A drinks fridge has two finned coils, each with twelve 9.5 mm copper tubes in six columns and two rows at 32 mm pitch. An end plate at each end holds the tubes. From the coil's centre, u runs across the columns, v across the rows, and x outward from the plate.

One coil hangs from a ceiling at v = 35, with screws at x = 13, u = ±97. The other stands on edge on a deck 108 mm from its centre, with screws at x = 13, v = ±16, and carries a fan and its shroud (about 1.2 kg) on the face v = 35, with screws at x = 13, u = ±50. All these screws are 4.2 mm tapping screws. Each coil weighs under 2 kg. Tube ends stand out 25 mm and must stay free for brazing. One coil is wet and frosts. Each fridge has four end plates, and 3,000 fridges are built a year.

One plate can serve every place if it carries all the fixings, which saves a second part and any mix-up on the line. I choose 5052-H32 aluminium, 1 mm thick: it stands the damp without a coating, and the loads are only a few kilograms.

The twelve holes are 9.6 mm, so the tubes slide in and are then expanded tight. Between neighbouring holes 22.4 mm of metal remains.

Three flanges, 23 mm wide, fold outward and stop short of the tube ends. The long one at v = 35 meets either the ceiling or the shroud; it has clearance holes for the first and pilot holes for the second. The short ones at u = ±108 both have deck pilots, because the plate is turned round at the coil's other end and then stands on its other edge. The blank is laser cut.

The part in CadQuery (millimetres):

```python
"""End plate. Serves both coils: its long flange takes the ceiling or the shroud, a short one stands on the base."""

import cadquery as cq

PILOT = 3.2
CLEAR = 4.5
COLUMNS = 6
TUBE_PITCH = 32
TUBE_HOLE = 9.6
END_T = 1
END_HALF = 108
END_TOP = 35
END_FLANGE = 23
PORT_U = (COLUMNS - 1) * TUBE_PITCH / 2
PORT_V = TUBE_PITCH / 2
SIDES = (-1, 1)

COLUMN_US = [i * TUBE_PITCH - PORT_U for i in range(COLUMNS)]
TUBES = [(u, s * PORT_V) for u in COLUMN_US for s in SIDES]
END_HOLE_X = 13
EVAP_SCREWS = [(END_HOLE_X, s * 97) for s in SIDES]
SHROUD_SCREWS = [(END_HOLE_X, s * 50) for s in SIDES]
COND_SCREWS = [(END_HOLE_X, v * PORT_V) for v in SIDES]

t = END_T
CORNER = (False, True, False)

# Web with the two short flanges
height = END_TOP - 2 * t + TUBE_PITCH
channel = (
    cq.Workplane("XY", origin=(0, 0, -TUBE_PITCH))
    .box(END_FLANGE, 2 * END_HALF, height, centered=CORNER)
    .edges("|Z and <X")
    .fillet(2 * t)
)
channel_inside = (
    cq.Workplane("XY", origin=(t, 0, -TUBE_PITCH))
    .box(END_FLANGE - t, 2 * (END_HALF - t), height, centered=CORNER)
    .edges("|Z and <X")
    .fillet(t)
)

# Long flange, bent from the top of the web
length = 2 * (END_HALF - 2 * t)
flange = (
    cq.Workplane("XY")
    .box(END_FLANGE, length, END_TOP, centered=CORNER)
    .edges("|Y and <X and >Z")
    .fillet(2 * t)
)
flange_inside = (
    cq.Workplane("XY", origin=(t, 0, 0))
    .box(END_FLANGE - t, length, END_TOP - t, centered=CORNER)
    .edges("|Y and <X and >Z")
    .fillet(t)
)

plate = channel.cut(channel_inside).union(flange.cut(flange_inside))

# Tube holes in the web
plate = plate.cut(cq.Workplane("YZ").pushPoints(TUBES).circle(TUBE_HOLE / 2).extrude(t))

# Screw holes in the long flange
top = cq.Workplane("XY", origin=(0, 0, END_TOP - t))
plate = plate.cut(top.pushPoints(EVAP_SCREWS).circle(CLEAR / 2).extrude(t))
plate = plate.cut(top.pushPoints(SHROUD_SCREWS).circle(PILOT / 2).extrude(t))

# Screw holes through both short flanges
plate = plate.cut(
    cq.Workplane("XZ").pushPoints(COND_SCREWS).circle(PILOT / 2).extrude(END_HALF + t, both=True)
)

result = plate
```
